This part joins a ball nut to the slide that carries a plasma torch up and down. The datum is the screw's axis, at the height of the slide's top edge; forward is towards the torch.

- Slide's top edge: 7 to 26 forward, with M6 threads 16.5 forward and 32 to each side. A slot in the slide's back, 32 wide and 8 deep, makes room for the nut's body, which reaches 13 below the datum.
- Ball nut: 28 body pointing down, flange seat 19 above the datum, four M5 screws on a 38 circle, at 45° to the front. The flange is 48 across, with flats 40 apart that face the front and the fixed plate.
- Fixed plate 21 behind. Guide rails on it, 15 wide, stand 60 to each side and come to 6 behind the axis.
- Grease nipples, 6 across, lie just below the datum, 60 to each side, and need a gun from above.
- A buffer with an M6 stud stands on top, 46 left (seen from the front) and 13 forward.
- A lanyard's M6 screw enters from the front, 44 right.
- Thrust: 4.3 kN at the motor's peak.
- 40 a year.

The thrust acts 16.5 mm behind the slide's screws, so the bracket is a solid block of 6061, 19 mm thick, milled from plate. Across the screw line the stress is only 4300 x 16.5 / 5870 = 12 MPa. Pulled upward, it pivots on its front edge and loads each M6 screw with 4300 x 26 / 9.5 / 2 = 5.9 kN. The thickness also leaves 6.5 mm of metal on each side of the lanyard's thread.

The plan is a T. The front is 110 mm wide, for buffer and lanyard, and stops 2 mm short of the nipples so that a gun gets past. Its wings end 5 mm before the guide rails. Only a neck 60 mm wide goes on between the rails, round the nut, to 2 mm off the fixed plate.

The 28.2 mm bore is chamfered to lead the nut in.

The part in CadQuery (millimetres):

```python
"""Nut bracket. The screw's axis stands at x = 0, y = -81, and z = 0 is the slide's top edge; forward is -y."""

import cadquery as cq

SLAB = 19.05
PITCH = {3: 0.5, 4: 0.7, 5: 0.8, 6: 1, 8: 1.25, 10: 1.5, 12: 1.75, 14: 2, 16: 2, 20: 2.5}
CLEAR = {3: 3.4, 4: 4.5, 5: 5.5, 6: 6.6, 8: 9, 10: 11, 12: 13.5}
GUIDES = {20: dict(rail=17.5, wide=44, long=77.5, high=30, holes=(32, 36), screw=5, clear=6, sink=8.5, deep=6, bore=(9.5, 4.3)), 15: dict(rail=15, wide=34, long=61.4, high=28, holes=(26, 26), screw=4, clear=4.5, sink=5.3, deep=5, bore=(7.5, 3.4))}  # clear: a rail's holes; deep: a block's threads; bore: the counterbore over them
BEAM_FRONT = -40
LIFTER_FACE = BEAM_FRONT - 20
Z_RAILS = (-60, 60)
SLIDE_BACK = LIFTER_FACE - GUIDES[15]["high"]
SLIDE_FACE, SCREW_Y = SLIDE_BACK - SLAB, LIFTER_FACE - 21
NUT_BODY = 28
NUT_CIRCLE = 38
BRACKET_SCREWS = (-32, 32)
Z_BUFFER_X, Z_BUFFER_Y = (-46, 32), SLIDE_FACE + 13
NOZZLE_ROOM = 5  # from the grease nipples' middles to the bracket's sides
LANYARD_X = 44


def tap(plane, size, depth):
    """A blind thread, with the tap drill's hole three pitches deeper."""
    thread = cq.Workplane(plane).circle(size / 2).extrude(-depth)
    drill = round(size - PITCH[size] + 0.01, 1)
    return thread.union(cq.Workplane(plane).circle(drill / 2).extrude(-(depth + 3 * PITCH[size])))


def make_nut_bracket():
    half, rear, wing = Z_RAILS[1] - NOZZLE_ROOM, LIFTER_FACE - 2, SLIDE_BACK + 8
    bracket = (
        cq.Workplane("XY")
        .polyline([(-half, SLIDE_FACE), (half, SLIDE_FACE), (half, wing), (30, wing), (30, rear), (-30, rear), (-30, wing), (-half, wing)])
        .close()
        .extrude(SLAB)
        .edges("|Z and (<X or >X or >Y)")
        .fillet(3)
        .edges("|Z")
        .edges(cq.selectors.BoxSelector((-31, wing - 1, 0), (31, wing + 1, SLAB)))
        .fillet(8)
    )
    bracket = (
        bracket.faces(">Z")
        .workplane(origin=(0, SCREW_Y, SLAB))
        .cskHole(NUT_BODY + 0.2, NUT_BODY + 1, 90)
        .polarArray(NUT_CIRCLE / 2, 45, 360, 4)
        .hole(5)
    )
    bracket = (
        bracket.faces(">Z")
        .workplane(origin=(0, 0, SLAB))
        .pushPoints([(x, SLIDE_FACE + SLAB / 2) for x in BRACKET_SCREWS])
        .hole(CLEAR[6])
        .pushPoints([(Z_BUFFER_X[0], Z_BUFFER_Y)])
        .hole(6)
    )
    return bracket.cut(tap(cq.Plane.named("XZ", origin=(LANYARD_X, SLIDE_FACE, SLAB / 2)), 6, 13))


result = make_nut_bracket()
```
